A heavy transporter's right-hand gear train needs a closed, grease-filled case on the side plate's face at y = −239 mm (x forward from the middle axle, z from the floor). Six module 2.5 gears, 19.8 mm wide, turn at z = 75: 20 teeth at x = −287.5, 24 at −232.5, 30 at −165, 33 at −86.25 and −3.75, and 36 at 82.5. The case supports 20 mm idler pins that end at y = −269, a 42 x 12 needle bearing for the first gear and a 71 mm pivot bush with an 81 mm flange, which carries 30 kN (8.6 kN from two wheels at y = −363, levered about the pivot shaft's inner bearing at −231); a 62 mm axle bearing must pass at x = −165. Dowels of 8 mm stand at x 132, z 48 and x −250, z 33. A rear bearing housing sits at y = −275, a rocker swings beyond −279, a lamp cover starts at x = 142.3 and the underside limit is z = 20; 60 a year.

The case closes the gears and also carries shafts, so bore positions matter most. It is milled from 7075 plate, with gear room, pin seats and bush bore in one set-up; 60 a year would not repay a casting pattern.

The gear room is 20 mm deep and follows the gears with 1.5 mm beyond their tips, or 3.5 mm at the first gear, where a tool needs room round the bearing's seat. Under the largest gear that leaves a 4 mm wall. Behind the room stands a 16 mm floor, which holds the pins 10 mm deep and the needle bearing.

Two dowels alone locate the case: one hole, and one slot 2 mm longer than its dowel. The idler pins therefore slip in with 0.08 mm of play, and their seats are held within 0.05 mm.

A 64 mm hole passes the axle bearing. Ahead of x = 8 the face stands 3 mm further out, to y = −278, and the bush's flange is recessed there. A 6.5 mm groove in the joint face takes the lamp's cable.

CAD program (CadQuery, mm):

```python
"""Gear case right."""

from math import atan2, cos, degrees, radians, sin, tan
import cadquery as cq

WHEEL_D = 150
AXLE_Z = WHEEL_D / 2
MODULE = 2.5
PINION_TEETH, SMALL_TEETH, AXLE_TEETH, IDLER_TEETH, PIVOT_TEETH = 20, 24, 30, 33, 36
GEAR_ROOM = 20
TIP_ROOM = 1.5
TRAIN_TEETH = [PINION_TEETH, SMALL_TEETH, AXLE_TEETH, IDLER_TEETH, IDLER_TEETH, PIVOT_TEETH]
PIVOT_X = MODULE * (AXLE_TEETH + PIVOT_TEETH) / 2
TRAIN_X = [PIVOT_X - sum(MODULE * (a + b) / 2 for a, b in zip(TRAIN_TEETH[k:], TRAIN_TEETH[k + 1:])) for k in range(6)]
MOTOR_X, REAR_X = TRAIN_X[0], TRAIN_X[2]
IDLER_X = [TRAIN_X[1], TRAIN_X[3], TRAIN_X[4]]
OUTER_BEARING = (30, 62, 16)
PINION_NEEDLE = (35, 42, 12)
PIN_D = 20
PIN_L = 40
PIN_SEAT = 10
BUSH_OD = 71
BUSH_FLANGE = 81
PIN_SLIP = PIN_D + 0.08
DOWEL_SLOT = 2  # a slot is that much longer than its dowel is thick
SIDE_OUT = 239
CASE_FACE = 275
CASE_PAD = 278
CASE_FLOOR = SIDE_OUT + GEAR_ROOM
ROCKER_OUT = 335
ROCKER_HIGH = 53
ROCKER_SWING = 10
STOP_REACH, STOP_HEAD = 41, 16
STOP_Z = AXLE_Z + (ROCKER_HIGH + STOP_HEAD / 2 + STOP_REACH * sin(radians(ROCKER_SWING))) / cos(radians(ROCKER_SWING))
BELLY, ARM_TOP, CASE_TOP, HOUSING_TOP, SHELF_Z = 22, 170, 168, 152, 128
CASE_BACK, CASE_KNEE, PAD_BACK, CASE_FRONT, LAMP_WAY_Z = -322.5, -170, 8, 142, 140
HOUSING_BACK = -212


def side(y):
    """A workplane on the right side, at the distance y from the middle, drawn in x, z and facing outward."""
    return cq.Workplane("XZ", origin=(0, -y, 0))


def spun(plane, points, *profile):
    """Solids of revolution about the plane's normal, from (diameter, height) corners."""
    solid = (
        cq.Workplane("XZ")
        .polyline([(d / 2, z) for d, z in profile])
        .close()
        .revolve(360, (0, 0, 0), (0, 1, 0))
        .val()
    )
    return plane.pushPoints(points).eachpoint(lambda place: solid.moved(place), True)


def seat(plane, points, d, depth, lead=0.5):
    """A flat-bottomed bore with a lead-in, going outward from the plane."""
    return spun(plane, points, (0, 0), (d + 2 * lead, 0), (d, lead), (d, depth), (0, depth))


def drill_point(d, depth):
    return [(d, -depth), (0, -depth - d / 2 / tan(radians(70)))]


def dowel_hole(plane, points, d, depth, way=-1):
    """A reamed hole, going inward from the plane, or outward if way is 1."""
    profile = [(0, 0), (d, 0), (d, -depth - 0.5), (d - 0.2, -depth - 0.5), *drill_point(d - 0.2, depth + 1.5)]
    return spun(plane, points, *[(w, -way * z) for w, z in profile])


PITCH = {3: 0.5, 10: 1.5}
CLEARANCE = {8: 9, 10: 11}
COUNTERBORE = {8: 15}


def tapped_hole(plane, points, d, length):
    """Blind tapped holes for screws whose heads sit on the plane."""
    pitch = PITCH[d]
    depth = length + 1.6 * pitch
    core = round(d - pitch, 1)
    return spun(plane, points, (0, 0), (d, 0), (d, -depth), (core, -depth), *drill_point(core, depth + 2 * pitch))


CASE_SCREWS = [(MOTOR_X, 33), (MOTOR_X, 117), (-170, 154), (-126, 120), (-45, 33), (38, 33), (128, 33)]
PLATE_SCREWS = [(22, 155), (22, 127), (102, 155)]
STOP_SCREWS = [(PIVOT_X + k * STOP_REACH, STOP_Z) for k in (-1, 1)]
HOUSING_SCREWS = [(-116, 139), (-148, 139), (-198, 118), (-198, 36), (-124, 36)]
CASE_DOWELS, HOUSING_DOWELS = [(132, 48), (-250, 33)], [(-112, 100), (-203, 98)]
STRIP_TOP_SCREWS = [(x, -266) for x in (42, 122)]
COVER_SCREWS = [(1, 161), (-52, 161)]
SKIRT_SCREWS = [(1, 146), (-52, 143), (-20, 28)]

case = (
    side(SIDE_OUT)
    .polyline([
        (CASE_BACK, BELLY), (CASE_FRONT, BELLY), (CASE_FRONT, CASE_TOP), (CASE_KNEE, CASE_TOP),
        (HOUSING_BACK, HOUSING_TOP), (HOUSING_BACK - 12, SHELF_Z), (CASE_BACK, SHELF_Z),
    ])
    .close()
    .extrude(CASE_PAD - SIDE_OUT)
)
case = case.edges("|Y").edges("<X").fillet(30)
case = case.edges(
    cq.selectors.NearestToPointSelector((HOUSING_BACK - 12, -(SIDE_OUT + CASE_PAD) / 2, SHELF_Z))
).fillet(9)
case = (
    case.copyWorkplane(side(CASE_FACE))
    .moveTo(CASE_BACK - 1, 0)
    .rect(PAD_BACK - CASE_BACK + 1, 200, centered=False)
    .cutBlind(CASE_PAD - CASE_FACE)
)

# Packed with grease; the faces round it are closed with liquid sealant.
for x, teeth in zip(TRAIN_X, TRAIN_TEETH):
    case = (
        case.copyWorkplane(side(SIDE_OUT))
        .moveTo(x, AXLE_Z)
        .circle((MODULE * (teeth + 2) + 2 * TIP_ROOM) / 2)
        .cutBlind(GEAR_ROOM)
    )
case = (
    case.copyWorkplane(side(SIDE_OUT))
    .moveTo(MOTOR_X, AXLE_Z - 19)
    .rect(PIVOT_X - MOTOR_X, 38, centered=False)
    .cutBlind(GEAR_ROOM)
)

# tool room round the pinion's bearing seat
case = (
    case.copyWorkplane(side(SIDE_OUT))
    .moveTo(MOTOR_X, AXLE_Z)
    .circle((PINION_NEEDLE[1] + 20) / 2)
    .cutBlind(GEAR_ROOM)
)
# lamp cable
case = (
    case.copyWorkplane(side(SIDE_OUT))
    .moveTo(CASE_BACK, LAMP_WAY_Z - 3.25)
    .rect(CASE_FRONT + 1 - CASE_BACK, 6.5, centered=False)
    .cutBlind(6.5)
)
pocket = side(SIDE_OUT).moveTo(-100, 126).rect(90, 34, centered=False).extrude(22).edges("|Y").fillet(9)
case = case.cut(pocket)

case = case.cut(seat(side(CASE_FLOOR), [(x, AXLE_Z) for x in IDLER_X], PIN_SLIP, PIN_L - PIN_SEAT - GEAR_ROOM + 0.5))
case = case.cut(seat(side(CASE_FLOOR), [(MOTOR_X, AXLE_Z)], PINION_NEEDLE[1], PINION_NEEDLE[2] + 0.5))
# passes over the axle's outer bearing
case = (
    case.copyWorkplane(side(CASE_FLOOR))
    .moveTo(REAR_X, AXLE_Z)
    .circle((OUTER_BEARING[1] + 2) / 2)
    .cutBlind(CASE_FACE - CASE_FLOOR)
)
case = (
    case.copyWorkplane(side(CASE_FLOOR))
    .moveTo(PIVOT_X, AXLE_Z)
    .circle(BUSH_OD / 2)
    .cutBlind(CASE_PAD - CASE_FLOOR)
)
case = (
    case.copyWorkplane(side(CASE_PAD))
    .moveTo(PIVOT_X, AXLE_Z)
    .circle((BUSH_FLANGE + 1) / 2)
    .cutBlind(-2)
)

# A reamed hole for the first dowel, and for the second a slot that points at it.
(x0, z0), (x1, z1) = CASE_DOWELS
case = case.cut(dowel_hole(side(SIDE_OUT), [(x0, z0)], 8, 10, way=1))
case = (
    case.copyWorkplane(side(SIDE_OUT))
    .moveTo(x1, z1)
    .slot2D(8 + DOWEL_SLOT, 8, degrees(atan2(z1 - z0, x1 - x0)))
    .cutBlind(10.5)
)
case = case.cut(dowel_hole(side(CASE_FACE), HOUSING_DOWELS, 8, 10, way=-1)) if False else case.cut(
    spun(side(CASE_FACE), HOUSING_DOWELS, (0, 0), (8, 0), (8, -10.5), (7.8, -10.5), *drill_point(7.8, 11.5))
)

case = (
    case.copyWorkplane(side(CASE_FACE - 10 + 14))
    .pushPoints(CASE_SCREWS)
    .cboreHole(CLEARANCE[8], COUNTERBORE[8], 14)
)
case = (
    case.copyWorkplane(side(CASE_PAD))
    .pushPoints(PLATE_SCREWS)
    .cskHole(CLEARANCE[10], 2.24 * 10, 90)
)
case = case.cut(tapped_hole(side(CASE_PAD), STOP_SCREWS, 10, 20))
case = case.cut(tapped_hole(side(ROCKER_OUT), HOUSING_SCREWS, 10, 80))
case = case.cut(tapped_hole(cq.Workplane("XY", origin=(0, 0, ARM_TOP)), STRIP_TOP_SCREWS, 3, 8))
case = case.cut(tapped_hole(side(CASE_PAD), COVER_SCREWS + SKIRT_SCREWS, 3, 10))

result = case
```
